- Stops a dividing head's spindle at any of 24 positions, for quick indexing by hand.
- Lengths run back from the rear face of the index plate on the spindle.
- Plate: 6 mm holes, 10 mm deep, at 72 mm radius. The plunger must leave them fully.
- Guide: a blind 12 mm bore in the body, from 31 to 84 mm, wet with oil.
- Drive: a pinion of module 1 and 17 teeth, its axis 50 mm back and 13.5 mm above the plunger's. It gives 8 mm of travel.
- A sprung ball, 4.5 mm in diameter, presses on the plunger's side at 71 mm and must hold it at both ends of its travel.
- Play at the plate: under 3 minutes of arc.
- Worst load: 60 Nm on the spindle, 60/0.072 = 830 N sideways.
- 400 a year.

Play decides the fits. Pushed out, the plunger has 45 mm in its guide and 31 mm of overhang. With 0.01 mm of clearance it moves 0.01 x (45 + 62)/45 = 0.024 mm at the plate. The hole adds 0.01 mm, and 0.034 mm at 72 mm radius is 1.6 minutes.

The body is 11.99 mm in diameter and the tip 5.99 mm. Drawn back, the tip stands 1 mm clear of the plate; pushed out, it enters 7 mm and the shoulder meets the plate. At the guide's mouth 830 N x 31 mm is 26 Nm, or about 150 MPa; the nearest rack gap sees a little more.

Rack teeth are cut into the top, with their pitch line 5 mm above the axis. Two turned grooves, 0.7 mm deep and 8 mm apart, take the ball. A flat 0.2 mm deep runs from the tail along the rack and vents the blind bore.

Wear would open these fits, so the 16MnCr5 is case-hardened and ground.

The model, in CadQuery:

```python
"""Plunger, drawn back. z runs forward along its axis from 76 mm behind the index plate's rear face; +y is up."""

from math import cos, pi, radians, sin, tan
import cadquery as cq


def polar(r, angle, about=(0, 0)):
    return about[0] + r * cos(radians(angle)), about[1] + r * sin(radians(angle))


HONED = 0.01
DIAL_BACK = 76
DIRECT_R = 72
DIRECT_D = 6
PLUNGER_AT, PLUNGER_D, PLUNGER_TAIL, PLUNGER_TRAVEL = polar(DIRECT_R, 60), 12, -8, 8
DETENT_Z, DETENT_DEEP = 5, 0.7
VENT_FLAT = PLUNGER_D / 2 - 0.2  # lets air and oil out of the plunger's blind bore
RACK_PINION = 17
RACK_PINION_AT = (-26, PLUNGER_AT[1] + PLUNGER_D / 2 - 1 + RACK_PINION / 2)
INDEX_LEVER_ANGLE = 68
RACK_GAPS = [-RACK_PINION_AT[0] - radians((INDEX_LEVER_ANGLE + 90) % (360 / RACK_PINION)) * RACK_PINION / 2 + k * pi for k in range(-4, 3)]
BACKLASH = 0.15


def plunger_blank():
    shoulder = DIAL_BACK - PLUNGER_TRAVEL
    end = DIAL_BACK - 1
    body_r, tip_r = (PLUNGER_D - HONED) / 2, (DIRECT_D - HONED) / 2
    blank = (
        cq.Workplane("XZ")
        .polyline([
            (0, PLUNGER_TAIL),
            (body_r - 0.5, PLUNGER_TAIL),
            (body_r, PLUNGER_TAIL + 0.5),
            (body_r, shoulder),
            (tip_r, shoulder),
            (tip_r, end - 1),
            (tip_r - 1, end),
            (0, end),
        ])
        .close()
        .revolve(360, (0, 0), (0, 1))
    )
    for z in (DETENT_Z, DETENT_Z - PLUNGER_TRAVEL):
        detent = (
            cq.Workplane("XZ")
            .moveTo(PLUNGER_D / 2 - DETENT_DEEP + 2.5, z)
            .circle(2.5)
            .revolve(360, (0, 0), (0, 1))
        )
        blank = blank.cut(detent)
    return blank


def rack_gap(module, pitch_line, at, backlash=BACKLASH):
    """Corners (height, length) of a 20 degree gap."""
    flank = [(pitch_line + h * module, pi * module / 4 + backlash / 2 + h * module * tan(radians(20))) for h in (-1.25, 1.2)]
    return [(r, at - w) for r, w in flank] + [(r, at + w) for r, w in flank[::-1]]


plunger = plunger_blank()
for z in RACK_GAPS:
    gap = cq.Workplane("YZ").polyline(rack_gap(1, PLUNGER_D / 2 - 1, z)).close().extrude(PLUNGER_D, both=True)
    plunger = plunger.cut(gap)

vent = (
    cq.Workplane("XY", origin=(0, VENT_FLAT, PLUNGER_TAIL))
    .box(PLUNGER_D, 1, RACK_GAPS[-1] - PLUNGER_TAIL, centered=(True, False, False))
)
plunger = plunger.cut(vent)

result = plunger
```
